Job: the floor of a box-shaped lifting tool, from which a hook hangs. Origin: the box's centre; mm.

Mating parts:
- Side plates above, 16 thick and 200 wide, centred at x ±102, with M8 threads at y ±58 and ±85.
- Hook shank below, 60 in diameter, at (−75, 0). It has a central M16 thread and a 6 mm dowel at y 20 that stops it turning.
- A circuit board above, held by M3 screws on 70 × 50, centred at x 10. Nothing of its fixing may show underneath.

The hook brings 1.9 kN down, and at worst 590 N m about y. The tool hangs on a fast-moving ram, so weight counts. It works in coolant mist. Build rate: 30 a year.

The floor is a short beam between the two side plates, with the hook's moment applied near one end. The far side plate reacts with 0.59 / 0.204 + 0.25 kN, about 3.15 kN. At the shank, 177 mm away, that bends the plate with 557 N m. Less the screw and dowel holes, 176 mm of width remains. At 20 mm thick the stress is 47 MPa, well within 6061-T6.

The plate is 220 × 200 mm, flush with the side plates, and sawn from flat bar. One 17.5 mm hole takes the M16 screw from above, and a reamed 6 mm hole takes the dowel.

The board's M3 threads are blind and 10 mm deep, so coolant cannot creep through them. Holes are drilled from both sides on the mill. Anodising follows.

The part in build123d (millimetres):

```python
"""Tool bottom. Its origin lies straight below the box's centre, on the plate's underside; z points up into the box."""

from collections import namedtuple
from build123d import *

RIGHT = (1, 0, 0)
BACK = (0, 1, 0)
UP = (0, 0, 1)
DOWN = (0, 0, -1)
SIDES = (-1, 1)
Plate = namedtuple("Plate", "l w t")
PITCH = {3: 0.5, 4: 0.7, 5: 0.8, 6: 1, 8: 1.25, 10: 1.5, 12: 1.75, 16: 2, 20: 2.5}
FINE_PITCH = {12: 1, 16: 1.5, 18: 1, 20: 1.5, 23: 1}
CLEARANCE = {3: 3.4, 4: 4.5, 5: 5.5, 6: 6.6, 8: 9, 10: 11, 12: 13.5, 16: 17.5, 20: 24}
COUNTERBORE = {4: 8, 5: 10, 6: 11, 8: 15, 10: 18, 12: 20}
BOARD_SCREWS = (70, 50)
REAM_STOCK = 0.2
TOOL_PLATE, TOOL_X, TOOL_SIDE, TOOL_SCREWS_Y = Plate(220, 200, 20), -10, Plate(225, 200, 16), (-85, -58, 58, 85)
TOOL_SIDES = TOOL_PLATE.l - TOOL_SIDE.t
HOOK_R = 85
HOOK_X = -HOOK_R
SOCKET_DOWEL = 20


def at(origin, z=UP, x=None):
    """The place whose own z and x point as given."""
    return Plane(origin, x_dir=x or (RIGHT if abs(z[0]) < 0.9 else BACK), z_dir=z).location


def grid(dx, dy, z=0, x=0, y=0):
    return [(x + i * dx / 2, y + j * dy / 2, z) for i in SIDES for j in SIDES]


Holes = namedtuple("Holes", "kind d depth along points pitch blind sink")


def clear(m, depth, points, along=DOWN, sink=0):
    return Holes("plain", CLEARANCE[m], depth, along, points, 0, False, (COUNTERBORE[m], sink) if sink else None)


def tapped(m, depth, points, along=DOWN, blind=False, fine=False):
    return Holes("tapped", m, depth, along, points, (FINE_PITCH if fine else PITCH)[m], blind, None)


def reamed(d, depth, points, along=DOWN, blind=False):
    return Holes("reamed", d, depth, along, points, 0, blind, None)


def drill(table):
    """Cuts a table of holes into the part that is being built."""
    for holes in table.values():
        with Locations(*[at(p, tuple(-v for v in holes.along)) for p in holes.points]):
            if holes.sink:
                CounterBoreHole(holes.d / 2, holes.sink[0] / 2, holes.sink[1], holes.depth)
            else:
                Hole(holes.d / 2, holes.depth)
            if holes.blind and holes.pitch:
                Hole((holes.d - holes.pitch) / 2, holes.depth + 3 * holes.pitch)
            if holes.blind and holes.kind == "reamed":
                Hole((holes.d - REAM_STOCK) / 2, holes.depth + 0.5)


TOOL_SIDE_SPOTS = [(s * TOOL_SIDES / 2, y) for s in SIDES for y in TOOL_SCREWS_Y]
TOOL_BOTTOM_HOLES = {"sides": clear(8, TOOL_PLATE.t, [(*p, 0) for p in TOOL_SIDE_SPOTS], UP),
                     "socket": clear(16, TOOL_PLATE.t, [(HOOK_X - TOOL_X, 0, 0)], UP),
                     "dowel": reamed(6, TOOL_PLATE.t, [(HOOK_X - TOOL_X, SOCKET_DOWEL, 0)], UP),
                     "board": tapped(3, 10, grid(*BOARD_SCREWS, TOOL_PLATE.t, -TOOL_X), DOWN, True)}
size = TOOL_PLATE
corner = 0
window = None
holes = TOOL_BOTTOM_HOLES
window_at = (0, 0)

with BuildPart() as plate:
    with BuildSketch() as outline:
        Rectangle(size.l, size.w)
        if corner:
            fillet(outline.vertices(), corner)
        if window:
            with Locations(window_at):
                RectangleRounded(*window, min(size.t, 20), mode=Mode.SUBTRACT)
    extrude(amount=size.t)
    drill(holes or {})

result = plate.part
```
